This part holds the ceramic discs and stem of a quarter-turn water valve. Heights are from the valve body's seat.

Body: 19 mm bore to 1.5, 22 mm outlet chamber to 12, G1/2 thread to 24, 21.8 mm seal bore to 28, then a shoulder and a 24.5 mm well.

Inside, from below:
- rubber ring, 17.4 mm across, pressed to 3.5 high; it pushes the discs together
- fixed disc, 15.5 mm, 3.5 to 6.5, with two 2.35 mm round keys at 7.2 mm radius, midway between the tongue's end positions
- turning disc to 11; water leaves from its side
- stem: tongue 13.4 x 4 mm up to 15.5; 11.5 mm collar and washer thrusting upward at 18; 8.9 mm shaft with O-rings (1.5 mm cord on 6.6 mm) at 23 and 28; clip at 40.2

The stem turns 90 degrees between stops that take 5 N·m. Proof pressure and ring thrust up with 1 kN. Drinking water, 70 °C, NSF 372. 40,000 a year.

Everything lies on one axis, so I turn the housing from CW617N bar and mill the rest. That grade contains lead; CW724R must replace it to meet NSF 372.

A 24 mm collar stops on the body's shoulder at 28. Below it an 18x2 O-ring on an 18.6 mm neck is squeezed 20% in the seal bore. A 17 mm hexagon on top takes the spanner.

The nose is bored 17 mm to grip the rubber ring, then 15.7 mm for the discs. The key pockets end at 7.3, 0.8 mm above the fixed disc. If the keys touched there, the ring's push would go into the housing instead of pressing the discs together.

Two lugs above the discs stop the tongue after 90 degrees. At 5 N·m each takes 420 N on 3.6 mm², or 117 MPa.

Four 5 mm windows stand beside the turning disc. Fully open, the water leaves mainly by two of them, 39 mm² in all. The 9 mm stem bore squeezes the stem's O-rings 20%.

The part in CadQuery (millimetres):

```python
"""Cartridge housing. The nose backs the foot seal all round. The key pockets end above the seat disc, so that the seal presses the discs together."""

from math import cos, hypot, radians, sqrt, tan
import cadquery as cq

G12 = (20.955, 1.814)
LEAD_IN = 0.7
NOSE_D = 18.6
NOSE_Z = 0.25
NOSE_CHAMFER = 0.2
CARTRIDGE_THREAD_Z = (14, 24)
SEAL_NECK_D = 18.6
COLLAR_D, COLLAR_Z, HEX_AF, HOUSING_TOP = 24, (28, 30.5), 17, 40
DISC_BORE = 15.7
DISC_Z = (3.5, 6.5, 11)
GLAND_D = 17
GLAND_Z = 4
KEY_D = 2.5
KEY_R = 7.2
KEY_ANGLE = 45
KEY_END = DISC_Z[1] + 0.8
WINDOW_D = 5
WINDOW_Z = 9
STOP_Z, STOP_R, STOP_CORNER, THRUST_BORE, THRUST_Z, STEM_BORE = (11.5, 16), 7.8, 1.6, 11.7, 18, 9
TONGUE_W = 4


def turned(*points):
    """A round piece from its half section through (diameter, z)."""
    return cq.Workplane("XZ").polyline([(d / 2, z) for d, z in points]).close().revolve(360, (0, 0), (0, 1))


def barrel(d, z0, z1):
    return cq.Workplane("XY", origin=(0, 0, z0)).circle(d / 2).extrude(z1 - z0)


def lead_in(d, z, wider=LEAD_IN):
    """A 30 degree mouth at z for an O-ring to enter the bore d, which runs on upwards."""
    end = z + wider / 2 / tan(radians(30))
    return turned((0, z), (d + wider, z), (d, end), (0, end))


def stop_pocket():
    """What the stem's tongue sweeps in a quarter turn; the two lugs left over are its stops."""
    w = TONGUE_W / 2
    reach = sqrt(STOP_R**2 - w**2)
    mid = STOP_R / sqrt(2)
    return (
        cq.Workplane("XY")
        .moveTo(-w, w)
        .lineTo(-w, reach)
        .threePointArc((mid, mid), (reach, -w))
        .lineTo(w, -w)
        .lineTo(w, -reach)
        .threePointArc((-mid, -mid), (-reach, w))
        .close()
        .extrude(STOP_Z[1])
        .edges("|Z")
        .filter(lambda e: hypot(e.Center().x, e.Center().y) > STOP_R - 0.1)
        .fillet(STOP_CORNER)
    )


low, high = CARTRIDGE_THREAD_Z
body = turned(
    (0, NOSE_Z),
    (NOSE_D - 2 * NOSE_CHAMFER, NOSE_Z),
    (NOSE_D, NOSE_Z + NOSE_CHAMFER),
    (NOSE_D, low),
    (G12[0], low + 1.5),
    (G12[0], high + 1),
    (SEAL_NECK_D, high + 1),
    (SEAL_NECK_D, COLLAR_Z[0]),
    (COLLAR_D, COLLAR_Z[0]),
    (COLLAR_D, COLLAR_Z[1]),
    (0, COLLAR_Z[1]),
)
hexagon = (
    cq.Workplane("XY", origin=(0, 0, COLLAR_Z[1]))
    .polygon(6, HEX_AF / cos(radians(30)))
    .extrude(HOUSING_TOP - COLLAR_Z[1])
)
keys = (
    cq.Workplane("XY", origin=(0, 0, NOSE_Z))
    .polarArray(KEY_R, KEY_ANGLE, 360, 2)
    .circle(KEY_D / 2)
    .extrude(KEY_END - NOSE_Z)
)
window = (
    cq.Workplane(cq.Plane(origin=(0, 0, WINDOW_Z), xDir=(0, 0, -1), normal=(1, 0, 0)))
    .circle(WINDOW_D / 2)
    .extrude(NOSE_D)
)
windows = cq.Workplane("XY").newObject(
    [window.val().rotate(cq.Vector(0, 0, 0), cq.Vector(0, 0, 1), angle) for angle in (0, 90, 180, 270)]
)

result = (
    body.union(hexagon)
    .cut(barrel(GLAND_D, NOSE_Z, GLAND_Z))
    .cut(barrel(DISC_BORE, NOSE_Z, STOP_Z[0]))
    .cut(barrel(THRUST_BORE, NOSE_Z, THRUST_Z))
    .cut(barrel(STEM_BORE, NOSE_Z, HOUSING_TOP))
    .cut(lead_in(STEM_BORE, THRUST_Z))
    .cut(stop_pocket())
    .cut(keys)
    .cut(windows)
)
```
